Design the top panel of a flat-packed TV console, 2,000 a year, for heated rooms. x runs from the cabinet's middle, y from its front.

It lies on end panels at x = ±725 to ±750 and dividers at ±232 to ±250, all reaching y = 460. Their upper ends have holes for 8 x 30 dowels, 20 deep, at x = ±737.5 and ±241, y = 64 and 384. They also hold cams for 6 mm connecting bolts, thread 15 long, at x = ±734 and ±241, y = 96 and 352.

Three 4 mm backs rise 5.2 above the uprights: 475.2 wide at x = 0, front face y = 442; 486.2 wide at x = ±487.5, front face y = 426.

Doors close 3 mm below it, and 700 N may stand in the middle of any bay. Two wall straps with 4.2 x 32 screws must hold at its rear. Front and ends get 2 mm edge band.

The 3 mm over the doors sets the thickness. With 700 N in the middle of a 475 mm bay, a 25 mm MDF panel sags about 0.9 mm (E about 3,000 N/mm²). At 18 mm it would sag 2.3 mm and nearly touch the door.

The panel is routed from faced sheet at 1,496 x 458 mm, to finish at 1,500 x 460 with its bands. All holes for the uprights are blind and enter from below, so the upper face stays whole: dowel holes 12 deep and 5 mm pilots 16 deep for the connecting bolts. Three grooves, 4.5 wide and 6 deep, take the backs. They run 10.5 mm past each bay's opening and end over the uprights, out of sight.

Two 3.2 mm pilots, 31 deep, enter the rear edge at x = ±600 for the strap screws.

The part in FreeCAD (millimetres):

```python
"""Top."""

import FreeCAD as App
import Part
from FreeCAD import Vector

WIDTH = 1500
DEPTH = 460
THICK, BOARD = 25, 18  # top, bottom and sides; dividers, shelves and doors: the nearest stock sheets
BAND_T = 2  # oak-print ABS edge band
OPEN_W = 464  # centre bay
BACK_INSET = 18
BACK_STAGGER = 16  # the bay backs stand further in, so that a divider's two grooves don't lie opposite
GROOVE_W = 4.5
GROOVE_DEEP = 6
PITCH = 32
FIXING_YS = (3 * PITCH, 11 * PITCH)  # cams and carcass screws, from the front
DOWEL_D = 8
DOWEL_IN_FACE = 11
CAM_AXIS = 9
BOLT_THREAD_L = 15
PILOT_D = 5
STRAP_X = 600
STRAP_SCREW_L = 32
STRAP_PILOT = 3.2
END_ROOM = 1  # a blind hole is this much deeper than what goes into it

HANDS = (-1, 1)
SIDE_X, DIVIDER_X = WIDTH / 2 - THICK, OPEN_W / 2
BAY_W = SIDE_X - DIVIDER_X - BOARD
BAY_X = SIDE_X - BAY_W / 2
BACK_Y = DEPTH - BACK_INSET
BAY_BACK_Y = BACK_Y - BACK_STAGGER
GROOVES = [(x, y + GROOVE_W / 2, w + 2 * (GROOVE_DEEP + GROOVE_W))  # middle and length, in top and bottom
           for x, y, w in ((-BAY_X, BAY_BACK_Y, BAY_W), (0, BACK_Y, OPEN_W), (BAY_X, BAY_BACK_Y, BAY_W))]
DOWEL_YS = (FIXING_YS[0] - PITCH, FIXING_YS[1] + PITCH)
UPRIGHT_XS = [s * x for x in (SIDE_X + THICK / 2, DIVIDER_X + BOARD / 2) for s in HANDS]
CAM_FACES = [(s * x, s * way) for x, way in ((SIDE_X, -1), (DIVIDER_X + BOARD, 1)) for s in HANDS]


def slot(x, y, z, length, width):
    """A flat face with round ends, along X, its middle at x, y, z."""
    r = width / 2
    a = length / 2 - r
    p1, p2 = Vector(x - a, y - r, z), Vector(x + a, y - r, z)
    p3, p4 = Vector(x + a, y + r, z), Vector(x - a, y + r, z)
    edges = [
        Part.LineSegment(p1, p2).toShape(),
        Part.Arc(p2, Vector(x + a + r, y, z), p3).toShape(),
        Part.LineSegment(p3, p4).toShape(),
        Part.Arc(p4, Vector(x - a - r, y, z), p1).toShape(),
    ]
    return Part.Face(Part.Wire(edges))


def deck(z, way):
    """What top and bottom share: the slab, with the backs' grooves and the dowel holes in its face at z."""
    slab = Part.makeBox(
        WIDTH - 2 * BAND_T, DEPTH - BAND_T, THICK, Vector(-WIDTH / 2 + BAND_T, BAND_T, 0)
    )
    grooves = [
        slot(x, y, z, length, GROOVE_W).extrude(Vector(0, 0, -way * GROOVE_DEEP))
        for x, y, length in GROOVES
    ]
    dowel_holes = [
        Part.makeCylinder(DOWEL_D / 2, DOWEL_IN_FACE + END_ROOM, Vector(x, y, z), Vector(0, 0, -way))
        for x in UPRIGHT_XS for y in DOWEL_YS
    ]
    return slab.cut(grooves + dowel_holes)


bolt_holes = [
    Part.makeCylinder(PILOT_D / 2, BOLT_THREAD_L + END_ROOM, Vector(x - way * CAM_AXIS, y, 0))
    for x, way in CAM_FACES for y in FIXING_YS
]
strap_holes = [
    Part.makeCylinder(
        STRAP_PILOT / 2, STRAP_SCREW_L - END_ROOM, Vector(s * STRAP_X, DEPTH, THICK / 2), Vector(0, -1, 0)
    )
    for s in HANDS
]
top = deck(0, -1).cut(bolt_holes + strap_holes)

result = top
Part.show(result)
```
